Where a bundle of fifteen cables and hoses enters a robot's joint, a rubber grommet grips it, and this piece holds the grommet's head in its recess; a robot has four such places, so 6,000 are needed a year. From the middle of the recess, which is 21 x 34 and 2 deep, the head stands 0.3 proud and two M3 threads lie at y ±20.5; the lines fill x ±6.5 and y from -13 to 10. In the tightest place the room round it is a slot 24.4 x 50.8, centred at x 1.2, the lines can't be unplugged to thread them through, and a line slips in the rubber at a pull of about 50 N.

The bundle is already in place when the keeper goes on, so a closed ring is ruled out. The keeper is a fork, slipped on from the side and then screwed down.

Its mouth is 27.4 wide, which clears the lines and still covers 3.3 mm of the rubber head at each end. Screwed flat, it squeezes the head by 0.3, so the grommet can't work loose. The back of the fork is 2.8 wide and ties the two legs together.

The outline, 23.6 x 50 with round ends, leaves 0.4 all round in the slot. Its middle is shifted 1.2 toward the back, which makes room for that web.

Laser cut DC01 sheet, 2 mm thick and zinc plated, is stiff enough to hold the rubber flat between screws 41 apart. Edges are deburred, because cable jackets lie next to them.

CAD program (build123d, mm):

```python
"""Grommet keeper."""

import math
from build123d import *

UP = (0, 0, 1)
CLEAR = {3: 3.4, 4: 4.5, 5: 5.5, 6: 6.6, 8: 9.0}  # ISO 273
SHEET = 2
KEEPER_SIZE = (23.6, 50)
KEEPER_SHIFT = 1.2
KEEPER_MOUTH = (20.4, 27.4)
KEEPER_SCREWS = 41


def facing(point, out):
    return Plane(origin=point, z_dir=out).location


def chamfered(profile):
    """Points (r, z), where a third number breaks that corner."""
    points = []
    for before, here, after in zip(profile[-1:] + profile[:-1], profile, profile[1:] + profile[:1]):
        if len(here) == 2:
            points.append(here)
            continue
        for other in (before, after):
            share = here[2] / math.dist(here[:2], other[:2])
            points.append((here[0] + (other[0] - here[0]) * share, here[1] + (other[1] - here[1]) * share))
    return points


def section(profile):
    with BuildSketch(Plane.XZ) as sketch:
        with BuildLine():
            Polyline(*chamfered(profile), close=True)
        make_face()
    return sketch.sketch


def turned(profile):
    with BuildPart() as part:
        revolve(section(profile), Axis.Z)
    return part.part


def drill(table):
    """Cuts hole patterns from the piece in hand."""
    for h in table:
        mouth = [(0, 0), (h.seat[0] / 2, 0), (h.seat[0] / 2, -h.seat[1]), (h.d / 2, -h.seat[1])] if h.seat else [(0, 0), (h.d / 2, 0)]
        point = [(h.core / 2, -h.depth), (h.core / 2, -h.drilled), (0, -h.drilled - 0.3 * h.core)]
        cutter = turned(list(dict.fromkeys(mouth + [(h.d / 2, -h.depth)] + ([(0, -h.depth)] if h.through else point))))
        with Locations(*[facing(p, h.out) for p in h.at]):
            add(cutter, mode=Mode.SUBTRACT)


def round_holes(at, d):
    with Locations(*[p[:2] for p in at]):
        Circle(d / 2, mode=Mode.SUBTRACT)


def keeper_screws(x, z):
    return [(x, side * KEEPER_SCREWS / 2, z) for side in (1, -1)]


def grommet_keeper_flat():
    """A fork that is slipped round the harness, and screwed down on both ends of a grommet's head."""
    with BuildSketch() as sketch:
        with Locations((KEEPER_SHIFT, 0)):
            SlotOverall(KEEPER_SIZE[1], KEEPER_SIZE[0], rotation=90)
        with Locations((KEEPER_MOUTH[0] / 2, 0)):
            RectangleRounded(2 * KEEPER_MOUTH[0], KEEPER_MOUTH[1], 2, align=(Align.MAX, Align.CENTER), mode=Mode.SUBTRACT)
        round_holes(keeper_screws(0, 0), CLEAR[3])
    return sketch.sketch


sketch = grommet_keeper_flat()
thickness = SHEET
holes = ()

with BuildPart() as part:
    extrude(sketch, thickness, dir=UP)
    drill(holes)

result = part.part
```
